Inside a crane's pedestal, a screw jack swings on two level pins, 10 mm across; one of these posts stands at each side and carries a pin. Measured from the pin axis and the jack's middle, the jack's flank is at 31 mm, and its pin reaches out to 40 mm. The pin runs in a flanged bush of 14 mm outside diameter, 8 mm long behind a flange 18 mm across and 2 mm thick. The floor plate lies 107 mm below the axis, with two holes for M6 at 39.1 mm from the middle, 30 mm apart along the swing. The pedestal wall is 68 mm out. The jack pushes or pulls 2.8 kN, shared by both posts, at up to 14° from vertical. The place is dry and indoors, and 24 posts are needed a year.

Each post takes 1.4 kN, mostly upward when the jack pulls. At 14° the sideways part is 340 N, acting 107 mm above the foot: 36 N m.

The post is therefore a triangle seen from the side, 50 mm wide at the foot and closing to a 16 mm radius round the pin. At 12 mm thick, bending at the foot is 36,000 / 5000 = 7 MPa, so it is stiff rather than merely strong. The more heavily loaded M6 screw sees at most 680 + 36,000 / 30 = 1.9 kN. Both screws enter from below, in threads 16 mm deep.

The bush's seat is 8.5 mm deep and ends at a floor. The pin ends 1.6 mm short of its floor, so it cannot work its way out of the jack. A 6 mm hole runs on through the floor.

6061 plate, milled and reamed, suits 24 a year, and one shape serves both sides.

CAD program (CadQuery, mm):

```python
"""Trunnion post. The pin's axis is x, at y = z = 0; x = 0 is the post's inner face, 33.1 from the jack's middle."""

import math
import cadquery as cq

BULKHEAD_Z = 802
BULKHEAD_T = 16
TRUNNION_Z = 925
BUSH_D = 14
BUSH_LENGTH = 10
BUSH_FLANGE_T = 2
POST_T = 12
POST_SCREW_PITCH = 30
LEAD_IN = 0.5


def tapped(size, depth, pitch):
    """A blind thread, drilled three pitches deeper."""
    core, floor = size - pitch, depth + 3 * pitch
    return (
        cq.Workplane("XZ")
        .polyline([
            (0, 0),
            (size / 2, 0),
            (size / 2, depth),
            (core / 2, depth),
            (core / 2, floor),
            (0, floor + 0.3 * core),
        ])
        .close()
        .revolve(360, (0, 0), (0, 1))
    )


foot = BULKHEAD_Z + BULKHEAD_T - TRUNNION_Z
half_width, head_r = 25, 16

# where the flank from the foot's corner touches the round head
touch = math.atan2(foot, half_width) + math.acos(head_r / math.hypot(half_width, foot))
touch_y, touch_z = head_r * math.cos(touch), head_r * math.sin(touch)

post = (
    cq.Workplane("YZ")
    .moveTo(-half_width, foot)
    .lineTo(half_width, foot)
    .lineTo(touch_y, touch_z)
    .threePointArc((0, head_r), (-touch_y, touch_z))
    .close()
    .extrude(POST_T)
)

post = (
    post.faces("<X")
    .workplane(origin=(0, 0, 0))
    .hole(BUSH_D, BUSH_LENGTH - BUSH_FLANGE_T + 0.5)  # its floor keeps the trunnion in
    .faces("<X")
    .edges(cq.selectors.RadiusNthSelector(0))
    .chamfer(LEAD_IN)
)
post = post.faces(">X").workplane(origin=(POST_T, 0, 0)).hole(6)

screw_hole = tapped(6, 16, 1)
for y in (-1, 1):
    post = post.cut(screw_hole.translate((POST_T / 2, y * POST_SCREW_PITCH / 2, foot)))

result = post
```
